Behind a robot joint's motor sit a rear bearing, a brake and a plate with encoder readers, all of which must run true to one shaft. This piece holds them. Heights are from the brake's seat, away from the motor.

- Motor carrier: Ø115 bore, Ø123 rim at -1.5; four M3 screws come in from the side at 45°, 135° and so on, height -6.8. Windings end at -12.
- Tie mount for wires: its Ø4 peg, 5 mm long, comes in through the carrier's 4 mm wall at 0°, height -6.8, and needs room behind that wall.
- Bearing: 50 x 65 x 7, flush with 0; it takes the gear's thrust both ways.
- Brake: Ø110 x 20, 9.5 Nm, three M4 screws on Ø100, at 60°, 180° and 300°, reaching 6 mm in. Its body covers the bearing's outer ring.
- Reader plate: Ø110, from 27 to 30, to be centred; it gives off heat through its rim.
- Leads: the brake's at 305°, height 16, a reader's at 205°, height 25.
- Circuit board from 38 on.
- 800 a year.

Running true is the main demand, so I turn the bearing's seat and the Ø110 bore above it in one chucking. Brake and reader plate then share the shaft's centre without any adjusting. Loads are small: 9.5 Nm is 63 N on each M4 screw. So 6061 will do, and it leads heat well.

The floor is 11 mm thick. It takes the bearing's seat, 7.1 mm deep, and a 3.9 mm shoulder of Ø60 bore under the outer ring. The seat is open toward the brake, whose body clamps the ring against that shoulder and so holds thrust both ways. The M4 core holes, 8.8 mm deep, stay closed too.

The extra 0.1 mm is for shims. The ring's width may fall 0.12 mm short of 7, and in a seat of just 7 mm the bearing would then have that much play along the shaft. Steel shims of 60 x 64, 0.12 to 0.24 mm thick, go under the ring, picked by measuring seat and ring so that it stands 0.02 mm proud. Being 1 mm smaller than the seat, they lie clear of its rounded corner.

Above the floor a wall of 2.5 mm rises to height 30, round brake and reader plate. Two slots, 10 mm wide and open to the rim, let the leads drop in from above with their plugs on.

The model, in CadQuery:

```python
"""Large brake plate. The brake's seat, height 0 in the brief, lies at z = 160 here; z points away from the motor, as there."""

import cadquery as cq

SLIP = 0.04  # off a spigot's diameter
LEAD = 0.5  # lead-in chamfer
EDGE = 0.3  # broken edge
PITCH = {3: 0.5, 4: 0.7}
PLATE_RIM = 1.5  # brake plate over the carrier's rim
SHIM_ROOM = 0.1  # the rear bearing's seat is this much deeper than the bearing is wide; picked shims under the outer ring bring it 0.02 proud
PLATE_SCREW = 3
PLATE_WALL, PLATE_SLOT, SLOT_UNDER = 2.5, 10, 7  # the brake plate's wall centres brake and encoder plate; their leads leave by its slots
LOWER_PILLAR = 7
ENCODER_T = 3
MOUNT_PEG = 4
MOUNT_PEG_LENGTH = 5

# crossed roller bearing and size 45 strain wave gear
roller_width, cup_length = 26, 56

# motor, brake and encoders
carrier_d, floor, stator_d = 123, 15, 115
stack, end_turns, trough = 36, 7, 0
bearing = ("6810", 50, 65, 7)
plate_t = 11
brake_d, brake_height, brake_screws = 110, 20, (4, 20, 3, 50)
brake_socket, motor_reader_socket = 305, 205  # directions in degrees

# Heights z_ count from the joint's output end, toward the circuit board.
z_floor = roller_width + cup_length + floor
z_stack = z_floor - trough + 1 + end_turns
z_plate = z_stack + stack + end_turns + 1
z_brake = z_plate + plate_t
z_rear = z_brake - bearing[3]
z_pillar = z_brake + brake_height
z_encoder = z_pillar + LOWER_PILLAR
top = z_encoder + ENCODER_T


def tapped(places, thread, engaged):
    """Tapped holes, with their core drilled deeper, from a workplane that faces out of the metal."""
    depth = engaged + 2 * PITCH[thread]
    thread_holes = places.circle(thread / 2).extrude(-depth)
    core_holes = places.circle((thread - PITCH[thread]) / 2).extrude(-(depth + 2 * PITCH[thread]))
    return thread_holes.union(core_holes)


# One chucking gives the rear bearing's seat and the bore that centres brake and encoder plate.
# The brake clamps the bearing's outer ring on its shims.
bearing_r = bearing[2] / 2
land_r = bearing_r - (bearing[2] - bearing[1]) / 6  # a shoulder of this bore touches only the outer ring
spigot_r = (stator_d - SLIP) / 2
bore_r = brake_d / 2
wall_r = bore_r + PLATE_WALL

plate = (
    cq.Workplane("XZ")
    .polyline([
        (land_r, z_plate),
        (spigot_r - LEAD, z_plate),
        (spigot_r, z_plate + LEAD),
        (spigot_r, z_brake - PLATE_RIM),
        (carrier_d / 2, z_brake - PLATE_RIM),
        (carrier_d / 2, z_brake + 1),
        (wall_r, z_brake + 2),
        (wall_r, top - EDGE),
        (wall_r - EDGE, top),
        (bore_r + LEAD, top),
        (bore_r, top - LEAD),
        (bore_r, z_brake),
        (bearing_r + EDGE, z_brake),
        (bearing_r, z_brake - EDGE),
        (bearing_r, z_rear - SHIM_ROOM),
        (land_r, z_rear - SHIM_ROOM),
    ])
    .close()
    .revolve(360, (0, 0, 0), (0, 1, 0))
)

# slots through the wall, up to the rim
slot = (
    cq.Workplane("XY")
    .box(PLATE_SLOT, PLATE_SLOT, 4 * PLATE_SLOT, centered=(True, True, False))
    .translate((bore_r, 0, z_pillar - SLOT_UNDER))
)
for angle in (brake_socket, motor_reader_socket):
    plate = plate.cut(slot.rotate((0, 0, 0), (0, 0, 1), angle))

# brake screws
thread, _, count, screw_r = brake_screws
brake_places = cq.Workplane("XY", origin=(0, 0, z_brake)).polarArray(screw_r, 180 / count, 360, count)
plate = plate.cut(tapped(brake_places, thread, 1.5 * thread))

# plate screws and the carrier's tie, from the spigot inward
spoke = cq.Workplane("YZ", origin=(stator_d / 2, 0, z_plate + (plate_t - PLATE_RIM) / 2 - 0.5))
plate_screw = tapped(spoke, PLATE_SCREW, 2 * PLATE_SCREW)
for angle in (45, 135, 225, 315):
    plate = plate.cut(plate_screw.rotate((0, 0, 0), (0, 0, 1), angle))
plate = plate.cut(spoke.circle((MOUNT_PEG + 0.5) / 2).extrude(-(MOUNT_PEG_LENGTH + 1)))

result = plate
```
